- Turns a motor's drive through 90° inside a toy-sized gearbox, slowing it 4:1, and passes it on at 3:1.
- Datum: a fixed 2 mm steel pin that it spins on; z = 0 is the seat under it. A rib at the same level supports it beyond 7 mm radius, below the motor mesh.
- Driven by an 8-tooth pinion, module 0.5, 20°, shift +0.3, tip 5.24 mm. Its axis crosses the pin's at z = 4.85, and it lies 4.5 to 9.5 mm from the pin.
- Drives a 36-tooth wheel, shift -0.3, 12 mm away, between z = 4.05 and 6.25.
- Another gear spins above it on the same pin and must not touch the motor pinion.
- A 4.4 mm hub stands 12 mm away beside it.
- 2,400 rpm, 10 N mm at stall, greased; 12,000 a year.

Two sets of teeth and a spacer fit in one acetal moulding, which runs on the steel pin with 0.12 mm of play.

The 4:1 step needs 32 face teeth. They stand on a 2 mm disc between radii 7.9 and 9, and their flanks change along their length because the pinion's rolling radius grows outward. The tips reach z = 3.2, so the pinion dips about 1 mm into them. The disc is 18.2 mm across and passes the neighbouring hub by 0.7 mm.

The 3:1 step needs 12 teeth. At 20° that number undercuts without a shift of about 0.30, so it has +0.3, which matches the wheel's -0.3.

A 4.4 mm hub rises to 7.6 mm. The motor pinion's top is at 7.47, so the gear above stays clear of it.

The underside is sunk 0.6 mm out to 12.6 mm diameter, where the gate's stub can stand. The rim outside that stays flat on the supporting rib.

The part in FreeCAD (millimetres):

```python
"""Crown gear. Spins on the gear pin; its hub holds the second gear clear of the motor pinion."""

import FreeCAD as App
import Part
from FreeCAD import Vector
from math import acos, cos, pi, radians, sin, tan

PIN_D = 2
END_PLAY = 0.2
LEAD_IN = 0.3
GEAR_PLAY = 0.12
MODULE, PRESSURE_ANGLE, BACKLASH = 0.5, radians(20), 0.05
MOTOR_TEETH = 8
CROWN_TEETH = 32
CROWN_PINION = 12
SHIFT, DEDENDUM = 0.3, 1.35
CROWN_Z, CROWN_ROOT, CROWN_TIP, CROWN_IN, CROWN_OUT, CROWN_D = -4.8, -2.8, -1.6, 7.9, 9, 18.2
CROWN_TOP = 1.7
SECOND_Z = 3
HUB_D = 4.4
WEB_D, WEB_SUNK = 12.6, 0.6


def half_tooth(teeth, shift, radius):
    """Half the angle that an involute tooth takes up at that radius."""
    base = MODULE * teeth / 2 * cos(PRESSURE_ANGLE)
    angle = acos(base / max(radius, base))
    return (pi / 2 + 2 * shift * tan(PRESSURE_ANGLE) - BACKLASH / MODULE) / teeth + tan(PRESSURE_ANGLE) - PRESSURE_ANGLE - tan(angle) + angle


def gear_outline(teeth, z, shift=0.0, gap_first=False):
    """Involute teeth at height z, with a tooth on +x, or a gap if gap_first."""
    pitch = MODULE * teeth / 2
    tip, root = pitch + MODULE * (1 + shift), pitch - MODULE * (DEDENDUM - shift)
    foot = max(root, pitch * cos(PRESSURE_ANGLE))
    edges = []
    for k in range(teeth):
        middle = (k + gap_first / 2) * 2 * pi / teeth

        def flank(radius, side, turn=middle):
            angle = turn + side * half_tooth(teeth, shift, radius)
            return Vector(radius * cos(angle), radius * sin(angle), z)

        following = middle + 2 * pi / teeth
        edges.append(Part.Arc(flank(foot, -1), flank((foot + tip) / 2, -1), flank(tip, -1)).toShape())
        edges.append(Part.LineSegment(flank(tip, -1), flank(tip, 1)).toShape())
        edges.append(Part.Arc(flank(tip, 1), flank((foot + tip) / 2, 1), flank(foot, 1)).toShape())
        gap = [flank(foot, 1), flank(root, 1), flank(root, -1, following), flank(foot, -1, following)]
        edges += Part.makePolygon(gap if foot > root else gap[1:3]).Edges
    return Part.Face(Part.Wire(edges))


def sunk_web():
    """Sinks a wheel's underside between hub and rim, so that the gate's stub stands clear of all that runs past it."""
    points = [(HUB_D / 2, 0), (WEB_D / 2, 0), (WEB_D / 2 - LEAD_IN, WEB_SUNK), (HUB_D / 2 + LEAD_IN, WEB_SUNK)]
    section = Part.makePolygon([Vector(x, 0, z) for x, z in points + points[:1]])
    return Part.Face(section).revolve(Vector(0, 0, 0), Vector(0, 0, 1), 360)


def crown_tooth_section(radius):
    """A face-gear tooth at that radius: the rack that the motor pinion rolls on there."""
    rolling = radius * MOTOR_TEETH / CROWN_TEETH
    slope = tan(acos(MODULE * MOTOR_TEETH / 2 * cos(PRESSURE_ANGLE) / rolling))
    half = pi * radius / CROWN_TEETH - rolling * half_tooth(MOTOR_TEETH, SHIFT, rolling) - BACKLASH
    root, tip = [(half - (rolling + z) * slope, z - CROWN_Z) for z in (CROWN_ROOT, CROWN_TIP)]
    points = [(-root[0], root[1]), root, tip, (-tip[0], tip[1])]
    return Part.makePolygon([Vector(radius, y, z) for y, z in points + points[:1]])


tooth = Part.makeLoft([crown_tooth_section(CROWN_IN), crown_tooth_section(CROWN_OUT)], True, True)
teeth = [tooth.rotated(Vector(0, 0, 0), Vector(0, 0, 1), (k + 0.5) * 360 / CROWN_TEETH) for k in range(CROWN_TEETH)]

hub_height = SECOND_Z - END_PLAY - CROWN_Z
gear = Part.makeCylinder(CROWN_D / 2, CROWN_ROOT - CROWN_Z)
pinion = gear_outline(CROWN_PINION, CROWN_ROOT - CROWN_Z, SHIFT, gap_first=True).extrude(Vector(0, 0, CROWN_TOP - CROWN_ROOT))
hub = Part.makeCylinder(HUB_D / 2, hub_height)
gear = gear.multiFuse(teeth + [pinion, hub]).removeSplitter()
gear = gear.cut(sunk_web())
gear = gear.cut(Part.makeCylinder((PIN_D + GEAR_PLAY) / 2, hub_height))

result = gear
Part.show(result)
```
